To turn, a pool cleaner drives one track astern while the other must stand still. This part sits on the end of the standing track's fixed wheel stub. It lets the wheel roll ahead, holds it against running back, and keeps it on the stub.

Datum: the stub's end face, z outward.

- Stub: a core hole for a 3.9 mm thread-forming screw on the axis; two holes 3.2 mm wide, through its 2.5 mm end wall, 6.7 mm to either side.
- Wheel: its web's face is at z = -0.3, its bore 30.4 mm.
- On the web stands a ring with 12 saw teeth inside: root radius 24 mm, 1.5 mm deep, up to z = 6.5. Ahead is anticlockwise, seen from outside.
- Holding load: 45 N in the track, at 67 mm radius.
- A wheel cover begins at z = 7.9 on the axis, and at 7.7 over the toothed ring.
- Wet, sandy, no grease; 100,000 a year.

45 N at 67 mm is 126 N at the teeth. Two opposite pawls share it, 63 N each, and leave no side load on the stub.

I mould pawls, collar and disc as one piece in acetal, which springs well and needs no grease. Each pawl is a straight blade 1.2 mm thick and 22 mm long. Clicking over a tooth bends it about 1.8 mm, a strain of roughly 0.7 %. In holding, the tooth pushes the blade mostly along its length and partly outward, deeper into the notch, so the load itself keeps it engaged. The blade's line passes 19 mm from the axis, so along its length it bears 45 N x 67 mm / (2 x 19 mm) = 79 N. As a strut such a blade buckles at about 100 N. That leaves a margin of only 1.3, too little for plastic in warm water: before the part is made, the blade must grow inward to 1.5 mm, which buckles at about 200 N and strains about 0.8 % in clicking.

The collar is 34 mm across, wider than the wheel's bore, and so keeps the wheel on. Inside it a 3.5 mm disc takes the screw, whose head lies almost wholly within the collar. Two 3 mm pins in the stub's holes carry the torque, so the screw isn't turned loose. At 6.5 mm high the part clears the cover.

The part in CadQuery (millimetres):

```python
"""Backstop."""

import math
import cadquery as cq

THIN = 2.5
CLEAR = 4.3
DISC_T = 3.5
DISC_KEY = 6.7
PAWL_ANGLE = 35
PAWL_T = 1.2
PAWL_BACK = 0.35
BACKSTOP_R = 24
BACKSTOP_CORE = 17
BACKSTOP_H = 6.5


def tan(angle):
    return math.tan(math.radians(angle))


def polar(r, angle, centre=(0, 0)):
    return centre[0] + r * math.cos(math.radians(angle)), centre[1] + r * math.sin(math.radians(angle))


def pawl(root, core, high):
    """A sprung pawl for a ratchet of that root radius; its tip lies at PAWL_ANGLE."""
    (x, y), back = polar(root - 0.05, PAWL_ANGLE), -PAWL_BACK * root
    foot = [(math.sqrt((core - 1.2) ** 2 - v * v), v) for v in (back, back - 2.6)]
    tip = 0.2 / tan((90 - PAWL_ANGLE) / 2)  # from the sharp tip to the ends of its rounding
    return (
        cq.Workplane("XY")
        .moveTo(*foot[1])
        .lineTo(x - 2.2, back - 2.6)
        .lineTo(x, back)
        .lineTo(x, y - tip)
        .tangentArcPoint(polar(tip, 180 + PAWL_ANGLE, (x, y)), relative=False)
        .lineTo(x - PAWL_T, y - PAWL_T * tan(PAWL_ANGLE))
        .lineTo(x - PAWL_T, back + 0.6)
        .tangentArcPoint((x - PAWL_T - 0.6, back), relative=False)
        .lineTo(*foot[0])
        .close()
        .offset2D(0.04, "intersection")
        .extrude(high, taper=0.5)
    )


# Keyed to the left stub, it keeps that wheel on; its pawls let the track run ahead, and hold it with up to 45 N astern
inner = BACKSTOP_CORE - THIN
body = (
    cq.Workplane("XZ")
    .polyline([
        (CLEAR / 2, 0),
        (BACKSTOP_CORE, 0),
        (BACKSTOP_CORE - BACKSTOP_H * tan(0.5), BACKSTOP_H),
        (inner + BACKSTOP_H * tan(0.5), BACKSTOP_H),
        (inner + DISC_T * tan(0.5), DISC_T),
        (CLEAR / 2, DISC_T),
    ])
    .close()
    .revolve(360, (0, 0, 0), (0, 1, 0))
)
keys = cq.Workplane("XY").pushPoints([(DISC_KEY, 0), (-DISC_KEY, 0)]).circle(3 / 2).extrude(-THIN)
first = pawl(BACKSTOP_R, BACKSTOP_CORE, BACKSTOP_H)

result = body.union(keys).union(first).union(first.rotate((0, 0, 0), (0, 0, 1), 180))
```
